This is the front or rear member of a robot's hinged solar roof, 1,736 wide over all. 20 a year.

From the roof's middle, along the member:
- It meets the roof's side members, 20 wide and 20 high, at both corners, which must be closed against rain.
- Ribs are welded to its inner face at 252 and 756 either side.
- A flexible panel, 2.5 thick, lies on top and is held by 4.2 tapping screws at 0 and 705 either side, on the member's centreline.
- The front member also takes two weld-on hinges at 710 either side.
- The roof weighs 19 kg and is lifted by hand at the middle of its rear edge, which takes half of that.
- It stands in sun and rain all year.

Light square tube suits it: 20 × 20 × 1.2 in S235, as high as the side members, so the panel lies flat over the joints.

Lifting puts 93 N at the member's middle, and the weight that it lifts hangs along the whole 1,736. Without help from the roof's other members that is 93 × 1.736 / 8 = 20 N·m, and on this tube about 47 MPa at the middle screw hole, a fifth of S235's yield strength.

Both ends are sawn at 45 degrees, 1,736 long outside and 1,696 inside. A mitre closes both tubes with one weld, where a butt joint would leave an open end for water.

The three screw holes are 3.3 mm, for the screws to cut their thread in the 1.2 mm wall. They go through the top wall only, so the underside stays whole. They are drilled in a jig to match the panel, and the tube is powder coated after welding.

CAD program (build123d, mm):

```python
"""Roof edge, drawn along z about its middle: +y is up, and +x points inward, to the ribs."""

import math
from build123d import *

HUNG = (Align.CENTER, Align.CENTER, Align.MAX)
LIGHT = (20, 20, 1.2)
TUBE_R = 3  # outside corners
ROOF_W = 1736
PANEL_SCREW_X = (-705, 0, 705)
PANEL_PILOT = 3.3


def tan(a):
    return math.tan(math.radians(a))


section = LIGHT
length = ROOF_W - LIGHT[0]
start = (45, 0)
end = (-45, 0)
holes = [(PANEL_PILOT, x, (0, 1, 0), False) for x in PANEL_SCREW_X]

w, h, wall = section
with BuildPart() as bar:
    with BuildSketch():
        RectangleRounded(w, h, TUBE_R)
        RectangleRounded(w - 2 * wall, h - 2 * wall, TUBE_R - wall, mode=Mode.SUBTRACT)
    extrude(amount=length / 2 + w + h, both=True)
    for way, (mitre, bevel) in ((-1, start), (1, end)):
        split(bisect_by=Plane((0, 0, way * length / 2), z_dir=(way * tan(mitre), way * tan(bevel), -way)))
    for d, z, side, through, *off in holes:
        entry = Plane(Vector(side[0] * w / 2 + abs(side[1]) * sum(off), side[1] * h / 2 + abs(side[0]) * sum(off), z), z_dir=side)
        with Locations(entry):
            Cylinder(d / 2, (w if side[0] else h) if through else wall + 2, align=HUNG, mode=Mode.SUBTRACT)

result = bar.part
```
